- Cover in a switchboard's terminal room, beside the control terminals and above a breaker. With the terminal door open, it shields the front edge of the steel plate below and narrows the gap ahead of it, which leads down to the breaker.
- Datum: middle of the breaker's left case u = 0, switchboard's front y = 0, top of the plate z = 0.
- The plate's front edge is at y 60 and its right edge at u 480. It has M6 threads at u 310 and 450, y 125.
- The screws are 12 mm long, with 13 mm flanges, and are driven from above by a socket for 8 mm hexagons.
- The terminals end at u 264. A cross bar ends at y 20; a wiring duct starts at y 142 and an arc shield at y 148.
- Control wires cross above, about 70 mm up at the duct and lower toward the terminals; stay below z 50.
- It must insulate and resist flame. Its only load is a resting hand.
- Indoors; 500 a year.

This cover has to insulate and resist flame, so it is compression-moulded in SMC, a glass-filled polyester that does both.

It is 220 mm wide, from u 277 to 497, which takes it 17 mm past the plate's right edge. Its front foot stands at y 44, 16 mm ahead of the plate's edge, and so covers that edge. The gap to the cross bar shrinks from 40 to 24 mm, which a finger can still enter. From there a wall a little over 4 mm thick slopes up to a flat top at z 48, which ends at y 140, short of the duct. The slope and the open underside let the mould part straight up and down, without slides.

The 12 mm screws can't reach the plate from the top, so two wells lead down to it. Each has a 4 mm floor, which leaves 8 mm of screw for the plate's thread. The wells narrow downward by 2 degrees a side to leave the mould, and are still about 18 mm wide at the floor, enough for the screw's flange and the socket.

CAD program (OpenSCAD, mm):

```openscad
// Red barrier. Covers the steel plate's front edge over the breaker's right case; two wells take its screws.

$fn = 96;

CLEAR = 7;
RED_BARRIER = [277, 497];
RED_SCREWS = [[310, 125], [450, 125]];
INSIDE_CORNER = 1.5;

DRAFT = 2;
PLATE = [44, 48];    // underside and top of the flat part
BOSS = 27;
BOSS_TOP = 45;       // runs into the plate
WELL = 21;
WELL_FLOOR = 4;
eps = 0.01;

slope = [[44, 0], [50, 0], [100, 44], [140, 44], [140, 48], [98, 48], [44, 1]];

// Radius at height z of a drafted wall that has its full diameter at top and narrows downward.
function wall(diameter, top, z) = diameter / 2 - (top - z) * tan(DRAFT);

function arc(centre, radius, start, end, steps = 24) =
    [for (i = [0:steps])
        let (a = start + (end - start) * i / steps)
        centre + radius * [cos(a), sin(a)]];

// Rounds the sharp inside corners of a profile.
module blend(radius) {
    offset(r = -radius) offset(delta = radius) children();
}

// A screw boss, flared where it meets the underside of the plate.
module boss() {
    z = PLATE[0] - INSIDE_CORNER;
    x = wall(BOSS, BOSS_TOP, z) + INSIDE_CORNER / cos(DRAFT);
    rotate_extrude()
        polygon(concat(
            [[0, 0], [wall(BOSS, BOSS_TOP, 0), 0]],
            arc([x, z], INSIDE_CORNER, 180 - DRAFT, 90),
            [[x, BOSS_TOP], [0, BOSS_TOP]]
        ));
}

// The well in a boss, with a rounded floor edge.
module well() {
    z = WELL_FLOOR + INSIDE_CORNER;
    x = wall(WELL, PLATE[1], z) - INSIDE_CORNER / cos(DRAFT);
    top = PLATE[1] + eps;
    rotate_extrude()
        polygon(concat(
            [[0, WELL_FLOOR]],
            arc([x, z], INSIDE_CORNER, -90, -DRAFT),
            [[wall(WELL, PLATE[1], top), top], [0, top]]
        ));
}

difference() {
    union() {
        translate([RED_BARRIER[0], 0, 0])
            rotate([90, 0, 90])
                linear_extrude(RED_BARRIER[1] - RED_BARRIER[0])
                    blend(INSIDE_CORNER) polygon(slope);
        for (p = RED_SCREWS) translate(p) boss();
    }
    for (p = RED_SCREWS) translate(p) {
        well();
        translate([0, 0, -eps]) cylinder(d = CLEAR, h = WELL_FLOOR + 2 * eps);
    }
}
```
